Two jaws of a box gripper close together, each driven by a rack. The gear between the racks is to be designed.

- Racks: module 0.8, 20° pressure angle, one on each side. Their pitch lines are 7.2 mm from the motor's axis and their tooth tips 6.4 mm. On the pitch line their tooth gaps are 0.04 mm wider than half the pitch. They are 12 mm wide, from 5.2 to 17.2 mm off the motor's face.
- Motor shaft: 6 mm in diameter, 16 mm long, with a flat 2.5 mm from the axis that begins 4 mm off the motor's face.
- Screw heads round the shaft stand up to 4.7 mm off that face.
- Torque: 0.6 N m rated, 1.2 N m peak, shared by both racks. Speed: 55 rpm.
- Each jaw moves 11.5 mm. The gear must come off for a motor change.
- Greased, indoors, 50 a year.

The racks fix the pitch diameter at 14.4 mm. At module 0.8 that makes 18 teeth, just above the 17 at which a 20° gear begins to be undercut, so standard teeth will do. They are hobbed in C45, 0.04 mm thinner than half the pitch; with the racks' wider gaps that makes 0.08 mm of backlash.

At peak torque each rack takes 1.2 / 0.0072 / 2 = 83 N. On 6 mm of tooth width, root stress is 83 / (6 x 0.8 x 0.31) = 56 MPa, so the teeth need only half the racks' width.

The other 6 mm become a hub for a set screw. The rack teeth run past it with their tips 6.4 mm from the axis, so the hub is 12 mm across and clears them by 0.4 mm. An M3 x 3 screw bears on the shaft's flat and ends 0.5 mm below the hub's surface. It drives the gear and releases it for a motor change.

The gear starts 5.2 mm off the motor's face, clear of the screw heads. Its 6 mm bore is reamed so that the teeth run true.

CAD program (CadQuery, mm):

```python
"""Pinion. z = 0 is its toothed end, 5.2 mm off the motor's face; z points away from the motor."""

import math
import cadquery as cq

MODULE, TEETH, BACKLASH = 0.8, 18, 0.08
PINION_R = MODULE * TEETH / 2
SIDES = (1, -1)


def polar(r, angle):
    return (r * math.cos(math.radians(angle)), r * math.sin(math.radians(angle)))


def eased(points):
    """A lathe profile of (r, z) points; a third number chamfers that corner."""
    out = []
    for before, p, after in zip(points[-1:] + points[:-1], points, points[1:] + points[:1]):
        if len(p) == 2:
            out.append(tuple(p))
            continue
        for q in (before, after):
            f = p[2] / math.dist(p[:2], q[:2])
            out.append((p[0] + (q[0] - p[0]) * f, p[1] + (q[1] - p[1]) * f))
    return out


def pinion_profile():
    return [(3, 0, 0.3), (PINION_R + MODULE, 0), (PINION_R + MODULE, 6), (6, 6), (6, 12, 0.3), (3, 12)]


PINION_SCREW = (0, 5.5, 9)

base, root, tip = PINION_R * math.cos(math.radians(20)), PINION_R - 1.25 * MODULE, PINION_R + MODULE
involute = lambda r: math.tan(math.acos(base / r)) - math.acos(base / r)
half = lambda r: math.degrees((math.pi * MODULE - BACKLASH) / (4 * PINION_R) + involute(PINION_R) - involute(r))
radii = [base + (tip + 0.1 - base) * k / 4 for k in range(5)]
flanks = [[polar(r, s * (180 / TEETH - half(r))) for r in radii] for s in SIDES]
roots = [polar(root, s * (180 / TEETH - half(base))) for s in SIDES]

gap = (
    cq.Workplane("XY")
    .moveTo(*flanks[0][0])
    .spline(flanks[0][1:], includeCurrent=True)
    .lineTo(tip + 1, 0)
    .lineTo(*flanks[1][-1])
    .spline(flanks[1][-2::-1], includeCurrent=True)
    .lineTo(*roots[1])
    .lineTo(*roots[0])
    .close()
    .extrude(6)
)
gaps = (
    cq.Workplane("XY")
    .polarArray(0, 180 / TEETH, 360, TEETH)
    .eachpoint(lambda loc: gap.val().moved(loc), True)
)
screw_hole = cq.Workplane("XZ", origin=PINION_SCREW).workplane(offset=-1).circle(3 / 2).extrude(1 + 3.5)

pinion = (
    cq.Workplane("XZ")
    .polyline(eased(pinion_profile()))
    .close()
    .revolve(360, (0, 0, 0), (0, 1, 0))
    .cut(gaps)
    .cut(screw_hole)
)

result = pinion
```
